Between an exoskeleton's shin strut and its foot sits a short link that gives the ankle both pitch and roll. From the pitch pivot, backward and up positive, it holds: the pivot pin's 8 mm spigot, 9.5 mm long, at the origin; a 6 mm stop dowel at (4.1, -13.4); and an M3 spring post at (23.1, -15). The roll axis runs fore and aft 38.5 mm below the pivot, on a bronze sleeve of 7.44 mm diameter between two fork ears 28.8 mm apart, centred 13 mm behind the pivot. The fork's floor is 10.8 mm below that axis, with 6 mm inside bends. A 5 mm dowel, parallel to the sleeve and 9 mm above it, must project from both ends to stop the roll at ±21°. It passes 490 N to the ground, in mud and grit. 300 a year cover both feet.

Every interface lies in or along one plane, so a flat plate will do: 10 mm 7075, laser cut, drilled in a jig and anodised. All cross holes go right through, so one piece turned over fits either foot.

The lower end is 28 mm wide and runs between the ears with 0.4 mm on each side. Its roll bore is 7.5 mm, reamed along the plate's full width, so 490 N presses on the sleeve with only 490 / (7.5 × 28) = 2.33 MPa on average. The ankle pitches freely, so the load comes down through the pivot, 13 mm ahead of the bore's middle and only 0.6 mm behind its front lead-in. With 0.06 mm of play the bore tips and bears on its front edge alone, with up to 2 × 490 / (7.5 × 3 × 0.6) = 73 MPa. Bronze doesn't yield at that, but in grit the edge and the sleeve will wear: a test must show how fast, and a worn sleeve must be replaced. The price is a wall of 1.25 mm on each side of the bore, the part's weak spot, to be proved by test.

The bottom edge lies 6.5 mm below the roll axis, with 3 mm corners, so that it clears the fork's floor and bends as the foot rolls. The 5 mm stop dowel runs through the same width above the sleeve. A rounded shoulder at the rear carries the spring post, and a 9 mm slot takes out mass.

CAD program (CadQuery, mm):

```python
"""Upright."""

import math
import cadquery as cq

PLATE = 10
ANKLE_SPIGOT_D = 8
LEAD_IN = 0.4
PRESS = 0.02
STOP_D = 6
STOP_R = 14
UPRIGHT_W, ROLL_AT, ROLL_EDGE, UPRIGHT_STOP = 28, (13, -38.5), 6.5, -73
ROLL_D = 7.5
ROLL_STOP = 9
ROLL_STOP_D = 5
HEEL_LUG = (27.5, -33)


def polar(radius, angle, centre=(0, 0)):
    return centre[0] + radius * math.cos(math.radians(angle)), centre[1] + radius * math.sin(math.radians(angle))


def outline(corners):
    """A closed wire from corners (x, y, radius)."""
    points, ends = [cq.Vector(x, y) for x, y, _ in corners], []
    for k, (_, _, radius) in enumerate(corners):
        here = points[k]
        back, on = (points[k - 1] - here).normalized(), (points[(k + 1) % len(points)] - here).normalized()
        half = back.getAngle(on) / 2
        cut = radius / math.tan(half)
        middle = here + (back + on).normalized() * (radius / math.sin(half) - radius)
        ends.append([(p.x, p.y) for p in (here + back * cut, middle, here + on * cut)])
    wire = cq.Workplane("XY").moveTo(*ends[-1][2])
    for start, middle, end in ends:
        wire = wire.lineTo(*start).threePointArc(middle, end)
    return wire.close()


def slot(width, a, b):
    dx, dy = b[0] - a[0], b[1] - a[1]
    return (
        cq.Workplane("XY")
        .center((a[0] + b[0]) / 2, (a[1] + b[1]) / 2)
        .slot2D(math.hypot(dx, dy) + width, width, math.degrees(math.atan2(dy, dx)))
        .extrude(PLATE, both=True)
    )


def seat(plane, place, d, depth):
    """Reamed through a plate, with a lead-in on both faces."""
    r, over = d / 2, 0.2
    mouth = r + LEAD_IN + over
    return (
        cq.Workplane(plane, origin=place)
        .polyline([(0, over), (mouth, over), (r, -LEAD_IN), (r, LEAD_IN - depth), (mouth, -depth - over), (0, -depth - over)])
        .close()
        .revolve(360, (0, 0, 0), (0, 1, 0))
    )


def tapped(place, d):
    return cq.Workplane("XY").center(*place).circle(d / 2).extrude(PLATE, both=True)


def make_upright():
    left, bottom = ROLL_AT[0] - UPRIGHT_W / 2, ROLL_AT[1] - ROLL_EDGE
    right = left + UPRIGHT_W
    corners = [(-10.5, 10.5, 10), (-10, -7, 12), (left, -22, 6), (left, bottom, 3), (right, bottom, 3),
               (right, -22, 6), (28, -14, 8), (24, 0, 8), (10, 10.5, 12)]
    return (
        outline(corners)
        .extrude(PLATE / 2, both=True)
        .cut(slot(9, (14.5, -1), (15, -19)))
        .cut(seat("XZ", (0, 0, PLATE / 2), ANKLE_SPIGOT_D, PLATE))
        .cut(seat("XZ", (*polar(STOP_R, UPRIGHT_STOP), PLATE / 2), STOP_D - PRESS, PLATE))
        .cut(tapped(polar(*HEEL_LUG), 3))
        .cut(seat("YX", (right, ROLL_AT[1], 0), ROLL_D, UPRIGHT_W))
        .cut(seat("YX", (right, ROLL_AT[1] + ROLL_STOP, 0), ROLL_STOP_D - PRESS, UPRIGHT_W))
    )


result = make_upright()
```
